People walk along the middle of a robot floor track, in shoes that may be oily, and this piece is what they walk on. Measured from the track's middle, there is room from 350 mm on the left, where weld beads need 7 mm, to 316 mm on the right. It rests on steel cross pieces, flat on top over 56 mm and set 428 mm apart. Every second one carries a joint between neighbouring walkway pieces, so joints come every 856 mm, with M8 threads 22 mm inside each joint and 252 mm left and right of the middle. The robot's drive passes 16 mm above the cross pieces. Allow 1.2 kN on any spot, and 1,200 pieces a year.

I use 5 mm S235 sheet, 657 x 854 mm. That leaves 7 mm for the beads on the left, 2 mm on the right and 2 mm at each joint.

Between the flats of the cross pieces the clear span is 372 mm, so 1.2 kN gives 112 N m. That is 89 MPa in a strip 300 mm wide, and 179 MPa at a free edge, where only half the strip helps.

For grip, lozenges 26 mm long and 0.8 mm high are embossed every 36 mm, turned 45 degrees left and right by turns. They are left out around the bolts so the washers lie flat. One punching program makes holes and lozenges with standard tools.

The holes are 11 mm for M8 bolts, which gives 1.5 mm of adjustment each way. Sheet, washer and hexagon head stack to 11.9 mm, about 4 mm under the passing drive.

CAD program (FreeCAD, mm):

```python
"""Tread plate. The origin is on the underside, at the plate's middle, 14.5 mm left of the track's middle."""

import FreeCAD as App
import Part
from FreeCAD import Vector
from math import hypot

SIDES = (-1, 1)  # left and right, or near and far
CLEAR = {4: 4.5, 5: 5.5, 6: 6.6, 8: 9, 10: 11, 12: 13.5, 16: 17.5, 20: 22}  # ISO 273 medium
EDGE_BREAK = 0.2  # filed by hand, on sheet pieces that are too long to tumble


def row(count, pitch, middle=0):
    return [middle + (k - (count - 1) / 2) * pitch for k in range(count)]


BED_W = 1000
FLANGE_W = 150
BEAM_IN = BED_W / 2 - FLANGE_W
TREAD_T = 5
TREAD_W = 657
TREAD_PITCH = 856
TREAD_GAP = 2
TREAD_L = TREAD_PITCH - TREAD_GAP
WELD_ROOM = 7  # on the left, for the weld beads of the cross pieces
TREAD_X = -BEAM_IN + WELD_ROOM + TREAD_W / 2  # the plate's middle, from the track's middle
TREAD_SCREW_X, TREAD_SCREW_IN = 252, 22
TREAD_HOLES = [(i * TREAD_SCREW_X - TREAD_X, j * (TREAD_PITCH / 2 - TREAD_SCREW_IN)) for j in SIDES for i in SIDES]
LOZENGE_L, LOZENGE_W, LOZENGE_H, LOZENGE_FLANK, LOZENGE_PITCH = 26, 4.5, 0.8, 1.9, 36
LOZENGES = [(x, y, 45 if (i + j) % 2 else -45) for j, y in enumerate(row(23, LOZENGE_PITCH)) for i, x in enumerate(row(18, LOZENGE_PITCH))
            if all(hypot(x - u, y - v) > LOZENGE_L + 4 for u, v in TREAD_HOLES)]


def holes(points, d, depth, z):
    """Holes that start at height z and run down."""
    return [Part.makeCylinder(d / 2, depth, Vector(x, y, z - depth)) for x, y in points]


def lozenges(z):
    return [lozenge.rotated(Vector(0, 0, 0), Vector(0, 0, 1), a).translated(Vector(x, y, z)) for x, y, a in LOZENGES]


lozenge = Part.makeWedge(-LOZENGE_L / 2 - LOZENGE_FLANK, 0, -LOZENGE_W / 2 - LOZENGE_FLANK, -LOZENGE_W / 2, -LOZENGE_L / 2,
                         LOZENGE_L / 2 + LOZENGE_FLANK, LOZENGE_H, LOZENGE_W / 2 + LOZENGE_FLANK, LOZENGE_W / 2, LOZENGE_L / 2)
lozenge.rotate(Vector(0, 0, 0), Vector(1, 0, 0), 90)

plate = Part.makeBox(TREAD_W, TREAD_L, TREAD_T, Vector(-TREAD_W / 2, -TREAD_L / 2, 0))
plate = plate.makeChamfer(EDGE_BREAK, [e for e in plate.Edges if e.CenterOfMass.z > TREAD_T - 0.01])
plate = plate.cut(holes(TREAD_HOLES, CLEAR[10], TREAD_T, TREAD_T))
plate = plate.fuse(lozenges(TREAD_T))
plate = plate.cut(lozenges(0))

result = plate
Part.show(result)
```
